- The part turns a spray nozzle 15° to each side under the tip of a drone's lance; 120 a year, always wet.
- Datum: the upright sweep axis at the lance clamp's flat underside, y to the rear.
- Above: a 20 mm thrust washer, 0.5 mm thick. A shoulder screw, 5 x 4.5 mm, holds the part through a flanged bush, 6 mm outside with a 0.5 mm flange.
- The clamp has a stop hole, 10.3 mm wide and 3 deep, centred at y 13.5.
- A link's M2 ball sits at x 20, y 0, on a face at z -0.55, with its centre 4 mm above that face, and pushes along y with up to 120 N.
- Below: the nozzle holder's tang, 10.4 mm thick, tilts 15° each way on a 3 mm cross pin at y 0, z -14. Its top corners stop on a flat at z -3.95. A 2.5 mm ring pin at y 14, z -14 sets the angle.
- The jet pushes back with 50 N at z -30.

The swivel has two axes at right angles: sweep above, set angle below. A bridge with two cheeks joins them, milled from one block of 6061-T6 and anodised.

The bridge is 3.4 mm thick. With washer and bush flange that fills the screw's 4.5 mm shoulder but for 0.1 mm, so the joint turns freely and hardly tips. Its underside is the flat that stops the tang.

The slot is 10.6 mm wide, 0.1 mm clear on each side of the tang. The cheeks are 6.7 mm thick and hold the cross pin at both ends. The jet acts 16 mm below that pin, so the ring pin takes 50 × 16 / 14 = 57 N.

A lever, 8 mm wide, reaches out to the ball. At its root 120 N × 8 mm over 36 mm³ give 27 MPa of bending. The ball's centre lies 5.7 mm above the middle of the lever's thickness, and this twist adds 120 N × 5.7 mm over 23.5 mm³, or 29 MPa of shear. With the direct shear it all comes to less than 70 MPa, and 6061-T6 yields at 240.

A 3 mm pin is pressed in at y 14. In the 10.3 mm hole it can move 3.65 mm each way, which is 15° at that radius, so the sweep has an end even if the link comes off.

The model, in CadQuery:

```python
"""Swivel. The origin lies on the sweep axis, 17 mm above the clamp's underside: z here is the brief's z less 17."""

import cadquery as cq

DOWEL_D = 3
TIP_W = 25
SWIVEL_Z, SWIVEL_SLOT, SWIVEL_Y = (-17.55, -20.95, -35), 10.6, (-12, 18)  # top, web, foot
PIVOT_BUSH_D = 6
PITCH_Z = -31
PITCH_PIN_D = 3
INDEX_R = 14
INDEX_D = 2.5
LEVER_R = 20
STOP_R = 14

top, web, foot = SWIVEL_Z
front, rear = SWIVEL_Y
half = TIP_W / 2 - 0.5

swivel = (
    cq.Workplane("YZ")
    .polyline([(front, top), (front, foot + 5), (front + 6, foot), (4, foot), (rear, foot + 1), (rear, top)])
    .close()
    .extrude(half, both=True)
)
slot = (
    cq.Workplane("XY")
    .box(SWIVEL_SLOT, rear - front, web - foot, centered=(True, False, False))
    .translate((0, front, foot))
)
lever = (
    cq.Workplane("XY", origin=(0, 0, web))
    .moveTo(0, front)
    .lineTo(half, front)
    .lineTo(half, -4)
    .lineTo(LEVER_R, -4)
    .threePointArc((LEVER_R + 4, 0), (LEVER_R, 4))
    .lineTo(half, 4)
    .lineTo(half, rear)
    .lineTo(0, rear)
    .close()
    .extrude(top - web)
    # inside corners, as a mill leaves them
    .edges(cq.selectors.BoxSelector((half - 1, -5, web - 1), (half + 1, 5, top + 1)))
    .fillet(3.2)
)
swivel = swivel.cut(slot).union(lever)

swivel = (
    swivel.copyWorkplane(cq.Workplane("XY", origin=(0, 0, top)))
    .pushPoints([(0, 0)])
    .hole(PIVOT_BUSH_D, top - web)
    .pushPoints([(LEVER_R, 0)])
    .hole(2, top - web)
    .pushPoints([(0, STOP_R)])
    .hole(DOWEL_D, top - web)
)
swivel = (
    swivel.copyWorkplane(cq.Workplane("YZ", origin=(half, 0, 0)))
    .pushPoints([(0, PITCH_Z)])
    .hole(PITCH_PIN_D, TIP_W)
    .pushPoints([(INDEX_R, PITCH_Z)])
    .hole(INDEX_D + 0.1, TIP_W)
)

result = swivel
```
